A camshaft's position is read on a small wheel beside it, driven by a 25H roller chain (pitch 6.35) from a 24-tooth sprocket. Your part is that wheel's hub, and must turn exactly once per camshaft turn.

Heights count from the chain's middle plane. The hub runs on a fixed Ø12 stud, by way of a pressed-in bronze bush, 12 × 16 × 22. The stud's shoulder is at -11.1. At +11 a flat signal plate lies on your part, held by three M4 screws on a Ø28 circle. The chain's side plates reach 2.9 mm inside the pitch line, and nothing else may touch them.

It turns at 34 rpm, in stops and starts, and drives nothing but the plate. Dry, under a dust cover. One per machine, 600 a year.

One turn for one turn means 24 teeth here too: a pitch circle of 6.35 / sin 7.5° = 48.65 mm. The teeth are 2.8 wide and thinned towards their tips, so that the chain runs on easily.

The load is next to nothing, so C45 is chosen for tooth wear and clean threads. The part is turned from bar in one piece with its hub, and the teeth are milled.

The hub is Ø38. The chain's plates come in to about Ø42.8, so 2.4 mm stays free all round. Within that, the M4 threads on Ø28 keep 4 mm of metal to the bush and 3 to the outside. The hub runs from -11 to +11, just above the stud's shoulder and up to the plate, which gives the bush its full 22 mm and keeps the plate from wobbling. The threads are 9 deep and blind.

The part in CadQuery (millimetres):

```python
"""Signal sprocket."""

import math
import cadquery as cq

COARSE = {3: 0.5, 4: 0.7, 5: 0.8, 6: 1, 8: 1.25, 10: 1.5, 12: 1.75, 16: 2}  # pitches of ISO 261
DRILL_POINT = math.tan(math.radians(31)) / 2  # its height, in diameters
CHAIN_PITCH = 6.35
SPROCKET_TEETH = 24
CHAIN_Y = 503
SPROCKET_R = CHAIN_PITCH / 2 / math.sin(math.pi / SPROCKET_TEETH)
SIGNAL_Y = 514
TOOTH_W = 2.8


def turned(points):
    """Revolves an outline of (diameter, z) about z."""
    return (
        cq.Workplane("XZ")
        .polyline([(d / 2, z) for d, z in points])
        .close()
        .revolve(360, (0, 0, 0), (0, 1, 0))
    )


def tap_drill(d):
    return round(d - COARSE[d] + 0.01, 1)


def tap_hole(d, depth, top=0):
    """A blind thread, so deep under z = top; the drill goes three pitches further."""
    core, end = tap_drill(d), top - depth
    floor = end - 3 * COARSE[d]
    return turned([(0, top), (d, top), (d, end), (core, end), (core, floor), (0, floor - DRILL_POINT * core)])


def sprocket_teeth():
    """24 teeth for 25H chain, about z = 0, thinned toward their tips."""
    tip, half = 2 * SPROCKET_R + 3.2, TOOTH_W / 2
    blank = turned([(0, -half), (tip - 6, -half), (tip, 0.7 - half), (tip, half - 0.7), (tip - 6, half), (0, half)])
    x, y = -1.72 * math.sin(math.radians(25)), 1.72 * math.cos(math.radians(25))
    gap = (
        cq.Workplane("XY", origin=(0, 0, -half))
        .moveTo(2, -2.83)
        .lineTo(2, 2.83)
        .lineTo(x, y)
        .threePointArc((-1.72, 0), (x, -y))
        .close()
        .extrude(TOOTH_W)
    )
    gaps = (
        cq.Workplane("XY")
        .polarArray(SPROCKET_R, 0, 360, SPROCKET_TEETH)
        .eachpoint(lambda loc: gap.val().moved(loc))
    )
    return blank.cut(gaps)


top = SIGNAL_Y - CHAIN_Y
hub = (
    cq.Workplane("XY", origin=(0, 0, -11))
    .circle(38 / 2)
    .extrude(top + 11)
    .faces("|Z")
    .edges()
    .chamfer(0.5)
)
bore = cq.Workplane("XY", origin=(0, 0, -11)).circle(16 / 2).extrude(top + 11)
thread = tap_hole(4, 9, top)
threads = cq.Workplane("XY").polarArray(14, 0, 360, 3).eachpoint(lambda loc: thread.val().moved(loc))

result = sprocket_teeth().union(hub).cut(bore).cut(threads)
```
